Design the housing in which the steering post of a belt idler turns. It passes vertically through a 127 × 5 mm cross pipe and is welded there. 200 a year.

Heights are from the foot bearing's lower face:
- foot bearing 6205 (25 × 52 × 15) at 0; it carries the weight
- pipe axis at 69; the upright hole through both pipe walls is 65.1
- needle bearing 45 × 55 × 20, from 111 to 131
- lip seal 45 × 55 × 7 above it, on a shaft land from 136 to 148
- hub underside at 159
- below, a keeper turns with the post: 32 mm in diameter down to -8, then a 42 mm flange to -12 and a bolt head to -19.5

If the unit is lifted by its rollers, the keeper's flange must catch the housing after 1 mm and hold 600 N. Each bearing sees 3.5 kN sideways. Grease enters from outside through an M6 nipple; old grease and water must leave at the bottom.

The hole through the pipe sets the outside at 65 mm. I turn it from S355 bar, which welds well, and leave stock in the seats: welding will distort them, so they are bored afterwards.

Both bearings and the seal go in from the top. The foot bearing drops through a 53 mm bore to its 51.98 mm seat and rests on a ledge. The needle bearing rests on the step from 53 to 54.98 mm, and the seal shares that bore, with a tapered lead-in. The wall there is 5 mm.

Below the foot bearing is a 5 mm floor with a 34 mm hole. The keeper's 32 mm neck passes with 1 mm all round, which is also the drain, and its flange catches the floor's underside at -7. The housing runs on to -20 and shrouds the bolt head.

The nipple's hole enters at 135, between needle bearing and seal, so fresh grease is pushed down through both bearings.

The model, in build123d:

```python
"""Pivot housing, upright; z = 0 is its lower end, 20 mm below the foot bearing's lower face. The pipe runs along X."""

from build123d import *

PIVOT_D, PIVOT_H = 65, 166
PIVOT_BORE = 53
PIVOT_PRESS = 0.02
FLOOR_Z, FLOOR_T, FLOOR_HOLE_D, KEEPER_ROOM_D = 13, 5, 34, 46  # spent grease and water leave through the floor
FOOT_D = 52
FOOT_W = 15
FOOT_Z = 20
FOOT_LEDGE_D = 46
NEEDLE_D = 55
NEEDLE_Z = 131
NIPPLE = 6
NIPPLE_Y, NIPPLE_Z, NIPPLE_SEAT_D = 32, 155, 10  # grease enters under the seal and goes down through both bearings
FOOT_HOLE_D, NEEDLE_HOLE_D = FOOT_D - PIVOT_PRESS, NEEDLE_D - PIVOT_PRESS
LEAD_IN, LEAD_IN_L = 0.5, 1.5  # for press fits and the seal
CHAMFER = 1
UP = (Align.CENTER, Align.CENTER, Align.MIN)
DOWN = (Align.CENTER, Align.CENTER, Align.MAX)
NIPPLE_SEAT = Pos(0, NIPPLE_Y, NIPPLE_Z) * Rot(X=-90)

with BuildPart() as housing:
    Cylinder(PIVOT_D / 2, PIVOT_H, align=UP)
    chamfer(housing.edges().filter_by(GeomType.CIRCLE), CHAMFER)
    with Locations((0, 0, PIVOT_H)):
        CounterBoreHole(FOOT_LEDGE_D / 2, FOOT_HOLE_D / 2, PIVOT_H - FOOT_Z, PIVOT_H - FLOOR_Z - FLOOR_T)
        CounterBoreHole(PIVOT_BORE / 2, NEEDLE_HOLE_D / 2, PIVOT_H - NEEDLE_Z, PIVOT_H - FOOT_Z - FOOT_W)
        Cone(NEEDLE_HOLE_D / 2, NEEDLE_HOLE_D / 2 + LEAD_IN, LEAD_IN_L, align=DOWN, mode=Mode.SUBTRACT)
    with Locations(Rot(X=180)):
        CounterBoreHole(FLOOR_HOLE_D / 2, KEEPER_ROOM_D / 2, FLOOR_Z)
    with Locations(NIPPLE_SEAT):
        Cylinder(NIPPLE_SEAT_D / 2, NIPPLE, align=UP, mode=Mode.SUBTRACT)
        Hole(NIPPLE / 2, NIPPLE_Y / 2)

result = housing.part
```
